The last gear and output shaft of a servo, 3.43 N m at stall. z = 0 is the lower bearing's underside.

- Bearings 6 x 13 x 3.5: the lower at z 0 to 3.5, its inner ring on a fixed journal; the upper at z 10.2 to 13.7, its outer ring fixed. Up to 410 and 325 N.
- Driven by ten teeth, module 0.5, 20 degrees, shift +0.5, 11.0 away, z 1.8 to 7.0; backlash 0.05.
- On that same axis turn a gear 5.43 across below z = 1.7 and one 15 across at z 7.0 to 9.8.
- Fixed round this part: a rim 15.3 across inside, up to z = 1.0, and the cover's wall, 17.9 across inside, round the wheel.
- O-ring, bore 6, at z 14 to 15. Cover ends at z = 16.1.
- Standard horn: 25-tooth spline 5.9 across, M3 screw; tip at z = 20.2.
- A 3 mm sensor shaft rises on the axis to z = 5.1, keyed to this part through a plastic coupler.
- 20,000 a year.

Wheel and shaft are one piece of 16MnCr5, turned from bar, so no joint has to carry 3.43 N m. The wheel is hobbed; the spline is shaped, as a hob would run on into the shaft under the O-ring. The piece is then case-hardened, ground at both bearing seats and nickel-plated.

The lower bearing sits in a pocket in the underside, partly within the 34-tooth wheel, which saves height. The hub round it is 14.8 across, 0.25 clear of the fixed rim, and clear of the small gear beside it. Behind the bearing a relief 11.4 across lets only the outer ring land. A slot 5.6 x 3.2 above it takes the coupler.

The neck is 6.6 across, 0.2 clear of the large gear beside it, and ends at z = 10.0 as the upper bearing's shoulder, with 0.2 of end float.

The spline runs out in a groove 5.2 across, hidden in the cover and above the O-ring. With the M3 hole through it, that is the thinnest section: 3.43 N m gives about 140 MPa in shear.

CAD program (CadQuery, mm):

```python
"""Output gear."""

import math
import cadquery as cq


class Gear:
    def __init__(self, module, teeth, shift, addendum=1):
        self.module, self.teeth, self.shift, self.addendum = module, teeth, shift, addendum


PRESSURE_ANGLE = 20
OUTPUT_WHEEL = Gear(0.5, 34, -0.5, 0.9)
BACKLASH = 0.05  # modules off each tooth, here and on the mating gear: 0.05 mm in the mesh
ROOT_ROUND = 0.45  # modules of each gap's depth that are rounded
BEARING_PRESS, BEARING_SLIP = 0.01, 0.015  # each bearing is pressed by its outer ring, and its inner ring slides on
BREAK = 0.1  # half the chamfer on small turned edges


def tip_d(gear):
    return gear.module * (gear.teeth + 2 * gear.addendum + 2 * gear.shift)


def root_d(gear):
    return gear.module * (gear.teeth - 2.5 + 2 * gear.shift)


class Bearing:
    def __init__(self, bore, outside, width):
        self.bore, self.outside, self.width = bore, outside, width


BEARING = Bearing(6, 13, 3.5)
JOURNAL_D = BEARING.bore - BEARING_SLIP
POCKET_D = BEARING.outside - BEARING_PRESS
RELIEF_D, RELIEF_T = 11.4, 0.3  # behind the lower bearing, so that only its outer ring lands
OUTPUT_H = 20.2
SPLINE_TEETH, SPLINE_D, SPLINE_ROOT, SPLINE_LAND, SPLINE_L = 25, 5.9, 5.3, 0.12, 4.7  # the 25T spline of standard servo horns
SPLINE_CHAMFER = 0.5
CHIP_GROOVE_D, CHIP_GROOVE_R = 5.2, 0.5  # the spline runs out in it, inside the cover's boss
RUN_OUT_D, RUN_OUT_W = 13.2, 0.4  # for the grinding wheel, at the floor of the bearing's pocket
HORN_SCREW_D = 3
HORN_HOLE_L = 7
HUB_D, HUB_H, OUTPUT_FACE = 14.8, 1.9, 4.8
QUENCH_R = 0.5  # where the neck meets the wheel
NECK_D, NECK_TOP = 6.6, 10  # the upper bearing's shoulder
KEY_Z = BEARING.width + RELIEF_T
KEY_L, KEY_W, KEY_H = 5.6, 3.2, 1.8  # the slot for the coupler


def polar(radius, degrees):
    return radius * math.cos(math.radians(degrees)), radius * math.sin(math.radians(degrees))


def tooth_gaps(gear, width):
    """The gaps between involute teeth, from the root to just past the tip. The first tooth lies on +x."""
    alpha, half_pitch = math.radians(PRESSURE_ANGLE), 180 / gear.teeth
    pitch_r = gear.module * gear.teeth / 2
    base_r = pitch_r * math.cos(alpha)
    tip_r, root_r = tip_d(gear) / 2 + 0.05 * gear.module, root_d(gear) / 2
    thickness = gear.module * (math.pi / 2 + 2 * gear.shift * math.tan(alpha) - BACKLASH)
    flank_r = root_r + ROOT_ROUND * gear.module
    foot, top = (math.sqrt(max((r / base_r) ** 2 - 1, 0)) for r in (flank_r, tip_r))
    flank = [  # radius, and angle from the gap's middle
        (base_r * math.hypot(1, roll), half_pitch - math.degrees(thickness / (2 * pitch_r) + math.tan(alpha) - alpha - roll + math.atan(roll)))
        for roll in (foot + (top - foot) * math.sqrt(k / 2) for k in range(3))
    ]
    right, left = ([polar(r, side * angle) for r, angle in flank] for side in (-1, 1))
    gap = (
        cq.Workplane("XY")
        .moveTo(*right[0])
        .threePointArc(right[1], right[2])
        .threePointArc((tip_r, 0), left[2])
        .threePointArc(left[1], left[0])
        .threePointArc((root_r, 0), right[0])
        .close()
        .extrude(width)
    )
    return cq.Workplane("XY").polarArray(0, half_pitch, 360, gear.teeth).eachpoint(gap.val())


def spline_outline():
    """Corners of the output's serration."""
    tip, root = (math.degrees(SPLINE_LAND / d) for d in (SPLINE_D, SPLINE_ROOT))
    pitch = 360 / SPLINE_TEETH
    tooth = [(SPLINE_D, -tip), (SPLINE_D, tip), (SPLINE_ROOT, pitch / 2 - root), (SPLINE_ROOT, pitch / 2 + root)]
    return [polar(d / 2, k * pitch + angle) for k in range(SPLINE_TEETH) for d, angle in tooth]


wheel_r, wheel_top, seat_r = tip_d(OUTPUT_WHEEL) / 2, HUB_H + OUTPUT_FACE, JOURNAL_D / 2
pocket_r, spline_z, edge = POCKET_D / 2, OUTPUT_H - SPLINE_L, 2 * BREAK

blank = (
    cq.Workplane("XZ")
    .polyline([
        (0, KEY_Z), (RELIEF_D / 2, KEY_Z), (RELIEF_D / 2, BEARING.width), (RUN_OUT_D / 2, BEARING.width),
        (RUN_OUT_D / 2, BEARING.width - RUN_OUT_W), (pocket_r, BEARING.width - RUN_OUT_W), (pocket_r, edge), (pocket_r + edge, 0),
        (HUB_D / 2, 0), (HUB_D / 2, HUB_H), (wheel_r - edge, HUB_H), (wheel_r, HUB_H + edge), (wheel_r, wheel_top - edge), (wheel_r - edge, wheel_top),
        (NECK_D / 2, wheel_top), (NECK_D / 2, NECK_TOP), (seat_r, NECK_TOP), (seat_r, OUTPUT_H - SPLINE_CHAMFER), (seat_r - SPLINE_CHAMFER, OUTPUT_H), (0, OUTPUT_H),
    ])
    .close()
    .revolve(360, (0, 0), (0, 1))
    .edges("%CIRCLE")
    .filter(lambda e: math.dist((2 * e.radius(), e.Center().z), (NECK_D, wheel_top)) < 0.01)
    .fillet(QUENCH_R)
)

chip_groove = (
    cq.Workplane("XZ")
    .moveTo(CHIP_GROOVE_D / 2 + CHIP_GROOVE_R, spline_z)
    .circle(CHIP_GROOVE_R)
    .revolve(360, (0, 0), (0, 1))
)
spline_grooves = (
    cq.Workplane("XY", origin=(0, 0, spline_z))
    .circle(SPLINE_D)
    .polyline(spline_outline())
    .close()
    .extrude(SPLINE_L)
)
key_slot = cq.Workplane("XY", origin=(0, 0, KEY_Z)).slot2D(KEY_L, KEY_W).extrude(KEY_H)

result = (
    blank
    .cut(chip_groove)
    .cut(tooth_gaps(OUTPUT_WHEEL, OUTPUT_FACE).translate((0, 0, HUB_H)))
    .cut(spline_grooves)
    .faces(">Z")
    .workplane(origin=(0, 0, OUTPUT_H))
    .cskHole(HORN_SCREW_D, HORN_SCREW_D + 2 * edge, 90, HORN_HOLE_L)
    .cut(key_slot)
)
```
